Thin steel links in a walking model must turn freely on screws that are fully tightened. This piece goes between screw and link.
- Inside: an M2.5 screw, the datum axis, which clamps the piece end to end with about 400 N.
- Outside: a link 1 mm thick with a Ø4.0 eye and a Ø6 rounded end. It rocks, or turns endlessly at 23 rpm, under up to 6 N.
- The link needs 0.1 to 0.3 mm of end play and must not rub on the next link.
- Oiled by hand; wet steam nearby.
- Quantity: 7,200 a year.

With 7,200 to make, the piece should come off a lathe in one set-up. It is turned from 6 mm drawn brass bar, which cuts quickly and runs well against stainless steel. The flange keeps the bar's own diameter.

The screw's clamping force has to pass through the bush and not the link. The spigot is therefore 1.2 mm long for a 1 mm link, which leaves 0.2 mm of end play. At Ø3.94 it has 0.06 mm of play in the eye.

The 0.5 mm flange is as wide as the link's rounded end and keeps the next link off it. A Ø2.6 hole clears the screw. The spigot's free end has a 0.15 mm chamfer to lead the eye on, which leaves 5.1 mm² to take the clamping: 400/5.1 = 78 MPa. In the eye, 6 N on 3.94 × 1 mm is only 1.5 MPa.

The model, in build123d:

```python
"""Pivot bush. Clamped by the leg screw; the eye turns on its spigot with 0.2 of end play."""

from build123d import *

CLEAR_M25 = 2.6
BREAK = 0.3
WASHER_D = 6
WASHER_T = 0.5
SPIGOT_D, SPIGOT_L = 3.94, 1.2  # the eyes turn on flanged bushes
LAYER = WASHER_T + SPIGOT_L
UP = (Align.CENTER, Align.CENTER, Align.MIN)


def rims(part, diameter):
    """The circular edges of that diameter, lowest first."""
    return part.edges().filter_by(GeomType.CIRCLE).filter_by(lambda e: abs(2 * e.radius - diameter) < 1e-4).sort_by(Axis.Z)


with BuildPart() as bush:
    Cylinder(WASHER_D / 2, WASHER_T, align=UP)
    Cylinder(SPIGOT_D / 2, LAYER, align=UP)
    Hole(CLEAR_M25 / 2)
    chamfer(rims(bush, SPIGOT_D)[-1], BREAK / 2)

result = bush.part
```
